A robot's wrist tilts on two trunnions, and a drive shaft passes through this one. Measure outward along the tilt axis from the wrist's centre.

The tilting body has a 28 mm bore and a flat face at 18, with four M3 threads on a 34 mm circle at 30, 150, 210 and 330°. In the fork, a seal for a 40 mm shaft stands from 19.5 to 23.5, and a 40 x 52 x 7 ball bearing from 24 to 31.

The drive shaft runs in a 12 x 24 x 6 bearing that ends at 31.5 and is bonded in. Bearing, shaft and a gear with a 19 mm hub go in together from the inner end. Outside, a bevel wheel's 24 mm hub begins at 33.5 and its web at 39.8.

The trunnion carries up to about 900 N across its axis, gear forces included. Grease inside, coolant outside. 1,500 a year.

Everything here is round and on one axis, so the part is turned from 42CrMo4, and the surfaces for bearing and seal are ground in one go.

From inside out it has a 27.96 mm pilot, 3 mm long, that centres it in the body. Then comes a 40 mm journal from 18 to 31, which serves seal and bearing alike. It has a ramp at its inner end, so that the seal's lip slides on unhurt. A 44 mm collar, 1.5 mm thick, holds the bearing.

The bore is 24.03 mm, which leaves room for bonding compound, and runs plain from the inner end. Shaft, gear and bearing can then go in as one. A lip with a 21 mm hole stops the bearing at 31.5.

Four 3.4 mm holes run through the wall from the collar to the seating face. The screw heads rest on the collar and end at 35.5, between the bevel wheel's hub and its web. Outside the holes 1.3 mm of wall is left under seal and bearing, but only 0.45 mm at the seating face, where the ramp begins. So narrow a rim doesn't keep grease and coolant apart by itself, so the trunnion's face and its screws are bedded in sealant.

CAD program (OpenSCAD, mm):

```openscad
// Hollow trunnion.

$fn = 180;
eps = 0.01;

LEAD = 0.3;
SLIP = 0.04;
BOND = 0.03;  // play for retaining compound
CLEAR_3 = 3.4;
SUN_TEETH = 16;
SIDE_WHEEL_TEETH = 44;
GEAR_MODULE = 1;
SIDE = GEAR_MODULE * (SUN_TEETH + SIDE_WHEEL_TEETH) / 2;  // distance between the shafts of two gears
TILT_BEARING_BORE = 40;
TILT_BEARING_WIDTH = 7;
CROSS_BEARING_OUTSIDE = 24;
TILT_BEARING_AT = 24;
BEVEL_SHIM_WIDTH = 2;
TILT_HALF = 18;
TRUNNION_PILOT = 28;
TRUNNION_START = 15;
TRUNNION_TOP = 32.5;
TRUNNION_BOLTS = [30, 150, 210, 330];
BOLT_CIRCLE_R = 17;
BEVEL_HUB_NOSE = 3.5;

STUB_SHOULDER = SIDE + BEVEL_HUB_NOSE - BEVEL_SHIM_WIDTH;

K5 = 0.007;  // the seat of a ball bearing, in the middle of ISO 286 k5
FLANGE_START = TILT_BEARING_AT + TILT_BEARING_WIDTH;

pilot_r = (TRUNNION_PILOT - SLIP) / 2;
land_r = (TILT_BEARING_BORE + K5) / 2;
flange_r = 44 / 2;
seat_r = (CROSS_BEARING_OUTSIDE + BOND) / 2;
bore_r = 21 / 2;

// on a seal's land, the 30 degree ramp of DIN 3760
// the lip of this thin seal stands in half as far
ramp = (round(10 * (1 + TILT_BEARING_BORE / 55)) / 10 + K5 / 2) / 2;

// Half section of the round body, (r, z), with a lead-in chamfer on every edge that stands out
module section() {
    polygon([
        // outside, upwards
        [pilot_r - LEAD, TRUNNION_START],
        [pilot_r, TRUNNION_START + LEAD],
        [pilot_r, TILT_HALF],
        [land_r - ramp, TILT_HALF],
        [land_r, TILT_HALF + 1.75 * ramp],
        [land_r, FLANGE_START],
        [flange_r - LEAD, FLANGE_START],
        [flange_r, FLANGE_START + LEAD],
        [flange_r, TRUNNION_TOP - LEAD],
        [flange_r - LEAD, TRUNNION_TOP],
        // bore, downwards
        [bore_r + LEAD, TRUNNION_TOP],
        [bore_r, TRUNNION_TOP - LEAD],
        [bore_r, STUB_SHOULDER + LEAD],
        [bore_r + LEAD, STUB_SHOULDER],
        [seat_r, STUB_SHOULDER],
        [seat_r, TRUNNION_START + LEAD],
        [seat_r + LEAD, TRUNNION_START]
    ]);
}

module trunnion_cuts() {
    for (a = TRUNNION_BOLTS)
        rotate([0, 0, a])
            translate([BOLT_CIRCLE_R, 0, TILT_HALF - eps])
                cylinder(d = CLEAR_3, h = TRUNNION_TOP - TILT_HALF + 2 * eps);
}

difference() {
    rotate_extrude() section();
    trunnion_cuts();
}
```
